- Cross wall near the stern of a 4 m hull. It holds the thin plastic skin in shape and divides the steering room from the stern room. Eight a year.
- Datum: centreline, at the seam between shell and deck, on the wall's aft face. The hull narrows aft.
- Inside of the skin there: 108 mm to each side at the seam, keel 156 mm below it with a round of 87 mm radius, deck underside 175 mm above. Above the seam the sides lean in by 3° and meet the deck in a round of 11 mm radius. Below it they curve in at 260 mm radius to the keel's round.
- A strip 8 mm wide and 25 mm tall runs along each side, centred on the seam, with its outer face 105 mm from the centreline.
- The skin may be 0.8 mm out on each side, and it grows in the sun.
- Bilge water behind the wall must run forward to a pump, and air must pass to a vent further forward.
- Salt, damp, no standing water pressure.

The wall stiffens the skin but holds back no water, so 6 mm plywood is enough. It is cut flat by laser and sealed against damp.

The outline stays 2 mm inside the skin all round. Elastic glue fills that line and takes up the 0.8 mm error and the growth in the sun; a tight wooden edge would press a ridge into the plastic. I draw the outline for the aft face, where the hull is narrower, so the forward edge cannot touch either.

A notch on each side, 27 mm high, lets the strip run through unbroken with room for its glue. At the keel a half round of 22 mm radius is cut away. Lined with 2 mm of glue, it leaves a 40 mm waterway right at the bottom, and the lining seals the cut plywood there. A 5 mm hole 135 mm above the seam passes air.

The model, in FreeCAD:

```python
"""Stern bulkhead. The solid starts at its forward face, z = 0; the datum, on its aft face, is at z = 6."""

import math
import FreeCAD as App
import Part
from FreeCAD import Vector

SIDES = (-1, 1)  # port, starboard
BOND = 0.2
GLUE_LINE = 2
STATIONS = (0, 1000, 2000, 3000, 4000)
BREADTH = (28, 136, 170, 161, 80)  # half breadth at the seam; the stem is blunter than a laminated one
DEPTH = (155, 226, 262, 227, 132)
KEEL_R = (19, 100, 142, 136, 66)
SKIN, DRAFT = 6, 3
DECK_H = 195
SHEER = ((-20, 161, 0), (850, DECK_H, 5000), (3600, DECK_H, 1000), (3960, 153, 60), (4020, 112, 0))  # x, height, blend radius
DECK_EDGE_R = 17
BREATHER_D = 5
LIMBER_D = 40  # half rounds on the keel; a holed bow lets 9 litres a minute aft, to a pump that lifts 30
INWALE_W = 8
INWALE_T = 25
BACKING_T = 12
WEB = (220, 80)
BACKING_Z = DECK_H - SKIN - GLUE_LINE - BACKING_T


def radial(angle, r=1):
    return Vector(r * math.cos(math.radians(angle)), r * math.sin(math.radians(angle)), 0)


def faired(x, offsets):
    """The fair curve through the offsets at the stations."""
    return sum(v * math.prod((x - b) / (a - b) for b in STATIONS if b != a) for a, v in zip(STATIONS, offsets))


def half_breadth(x, wall=0, z=0):
    return faired(x, BREADTH) - wall / math.cos(math.radians(DRAFT)) - z * math.tan(math.radians(DRAFT))


def bottom_section(x, wall):
    """Across the hull below the seam: a large arc down each side into the round of the keel."""
    w, d, r, lean = faired(x, BREADTH), faired(x, DEPTH), faired(x, KEEL_R), radial(DRAFT)
    big = (w * w + (d - r) ** 2 - r * r) / (2 * (w * lean.x - (d - r) * lean.y - r))
    centre, big = Vector(w - big * lean.x, big * lean.y, 0), big - wall
    top = Vector(centre.x + math.sqrt(big ** 2 - centre.y ** 2), 0, 0)
    bilge = centre + (Vector(0, r - d, 0) - centre).normalize() * big
    middle = centre + (top + bilge - centre * 2).normalize() * big
    port = [Vector(-p.x, p.y, 0) for p in (bilge, middle, top)]
    return [
        Part.Arc(port[2], port[1], port[0]).toShape(),
        Part.Arc(port[0], Vector(0, wall - d, 0), bilge).toShape(),
        Part.Arc(bilge, middle, top).toShape(),
    ], port[2], top


def narrow_face(x, t):
    return min(x - t / 2, x + t / 2, key=lambda at: faired(at, BREADTH) + faired(at, DEPTH))


def hull_section(x, wall, t):
    """Across shell and deck, so far inside their skin."""
    (x0, z0, _), (x1, z1, _) = next(pair for pair in zip(SHEER, SHEER[1:]) if pair[1][0] > x)
    top = z0 + (z1 - z0) * (x - x0) / (x1 - x0) - wall
    bottom, port_seam, starboard_seam = bottom_section(x, wall)
    port_deck, starboard_deck = (Vector(s * half_breadth(x, wall, top), top, 0) for s in SIDES)
    topsides = Part.makePolygon([starboard_seam, starboard_deck, port_deck, port_seam])
    section = Part.Face(Part.Wire(bottom + topsides.Edges)).extrude(Vector(0, 0, t))
    deck_edges = [e for e in section.Edges if e.BoundBox.ZLength > t / 2 and e.CenterOfMass.y > top - 0.01]
    return section.makeFillet(DECK_EDGE_R - wall + 1, deck_edges)


def inwale_line(x):
    """Half the breadth over the inwales."""
    return half_breadth(x, SKIN + GLUE_LINE, INWALE_T / 4)


x, t = 3720, 6  # x and thickness
at = narrow_face(x, t)

cuts = []
notch_w, notch_h = 2 * (INWALE_W + 1), INWALE_T + BOND + GLUE_LINE
for s in SIDES:  # each inwale lies on the floor of its notch, and the bead takes up its stock's thickness
    corner = Vector(s * inwale_line(at) - notch_w / 2, GLUE_LINE / 2 - notch_h / 2, 0)
    cuts.append(Part.makeBox(notch_w, notch_h, t, corner))

# the bow drains aft and the stern forward, each to a pump and its float; ashore, the stern also drains by its bung
cuts.append(Part.makeCylinder(LIMBER_D / 2 + GLUE_LINE, t, Vector(0, SKIN - faired(x, DEPTH), 0)))

# every room breathes through the deck vent
cuts.append(Part.makeCylinder(BREATHER_D / 2, t, Vector(0, BACKING_Z - WEB[1] / 2, 0)))

bulkhead = hull_section(at, SKIN + GLUE_LINE, t).cut(cuts)

result = bulkhead
Part.show(result)
```
